- A two-sided arm gives a micro servo its longest throw: links at 11.5 mm from the axis, with settings at 9.1 and 6.7 mm, on both sides.
- Link wire: 0.7 mm.
- Torque at stall: 0.069 N m, possibly all on one link.
- Shaft end: 20-tooth rounded spline, 3.6 mm over the crests, 0.18 mm deep, 2.5 mm long, above a shoulder that must stay clear.
- Retained by a 1.4 x 5 mm screw, head 2.7 mm, into a hole 4.2 mm deep in the shaft.
- Outdoor use in damp air; fitted by hand; low cost.
- Quantity: 500,000 a year.

Bending is greatest beside the hub with the link in the outer hole. The pull is 69 / 11.5 = 6.0 N, and its lever to the hub's edge is 8.7 mm. The arm therefore tapers, from about 5.2 mm wide there to a 3.0 mm round tip. At 0.9 mm thick the stress is 6.0 x 8.7 / (0.9 x 5.2² / 6) = 13 MPa, far below acetal's yield of 65.

The tip reaches 13.2 mm, which leaves 1.3 mm of material beyond the last 0.8 mm hole.

The 5.6 mm hub holds a splined socket 2.4 mm deep and 0.02 mm tight, so it pushes on by hand without rattle and stops 0.1 mm above the shoulder. A 2.1 mm hole through its floor passes the screw but not its head.

The part is injection moulded in acetal, which damp air hardly changes, with the gate at one tip.

The part in OpenSCAD (millimetres):

```openscad
// Long horn, drawn upside down: its outer face lies at z = 0 and the socket opens upward. The shaft's axis is x = y = 0.

$fn = 96;
eps = 0.01;

DRAFT = 0.5;
PRESS = 0.02;  // the socket is this much smaller than the spline, on the diameter
LEAD_IN = 0.3;

// fine serration, its count
SPLINE_D = 3.6;
SPLINE_DEPTH = 0.18;
SPLINE_TEETH = 20;

HUB_D = 5.6;
HUB_H = 3.7;
SOCKET_L = 2.4;
ARM_T = 0.9;
HORN_HOLE_D = 2.1;
LINK_HOLE_D = 0.8;
LINK_RADII = [6.7, 9.1, 11.5];
LONG_REACH = 13.2;
LONG_TIP_W = 3.0;

ARC_STEPS = 12;  // facets on each crest and valley

function at_angle(r, angle) = [r * cos(angle), r * sin(angle)];

// An arc about the direction middle that peaks at radius r and ends on the
// pitch circle, half_angle to either side. Its last point is left to the next arc.
function tooth_arc(pitch, r, middle, half_angle) =
    let (
        h = pitch * sin(half_angle),
        rise = r - pitch * cos(half_angle),
        bend = (h * h + rise * rise) / (2 * rise),  // negative in a valley
        sweep = asin(h / bend)
    )
    [for (i = [0 : ARC_STEPS - 1])
        let (t = sweep * (2 * i / ARC_STEPS - 1))
        at_angle(r - bend, middle) + at_angle(bend, middle + t)];

// The section of the output spline: round crests and round valleys.
module serration(play = 0) {
    tip = (SPLINE_D + play) / 2;
    step = 360 / SPLINE_TEETH;
    pitch = tip - SPLINE_DEPTH / 2;
    polygon([
        for (k = [0 : SPLINE_TEETH - 1])
            for (tooth = [[k, tip], [k + 0.5, tip - SPLINE_DEPTH]])
                each tooth_arc(pitch, tooth[1], tooth[0] * step, step / 4)
    ]);
}

// A chamfer at the mouth of a hole that runs down from z.
module lead_in(z, d, size = LEAD_IN) {
    translate([0, 0, z - size])
        cylinder(h = size + eps, r1 = d / 2, r2 = d / 2 + size + eps);
    translate([0, 0, z - 2 * size])
        cylinder(h = size + eps, r1 = d / 2 - size, r2 = d / 2 + eps);
}

module arms() {
    hull() {
        circle(d = HUB_D + 0.2);
        for (side = [-1, 1])
            translate([side * (LONG_REACH - LONG_TIP_W / 2), 0])
                circle(d = LONG_TIP_W);
    }
}

// The hub is HUB_D across where it leaves the arms, and narrows upward.
module hub() {
    cylinder(
        h = HUB_H,
        r1 = HUB_D / 2 + ARM_T * tan(DRAFT),
        r2 = HUB_D / 2 - (HUB_H - ARM_T) * tan(DRAFT)
    );
}

difference() {
    union() {
        linear_extrude(ARM_T) arms();
        hub();
    }

    // The socket is a push fit on the spline
    translate([0, 0, HUB_H - SOCKET_L])
        linear_extrude(SOCKET_L + eps) serration(-PRESS);
    lead_in(HUB_H, SPLINE_D - 2 * SPLINE_DEPTH);

    translate([0, 0, -eps])
        cylinder(h = HUB_H + 2 * eps, d = HORN_HOLE_D);

    for (side = [-1, 1], r = LINK_RADII)
        translate([side * r, 0, -eps])
            cylinder(h = ARM_T + 2 * eps, d = LINK_HOLE_D);
}
```
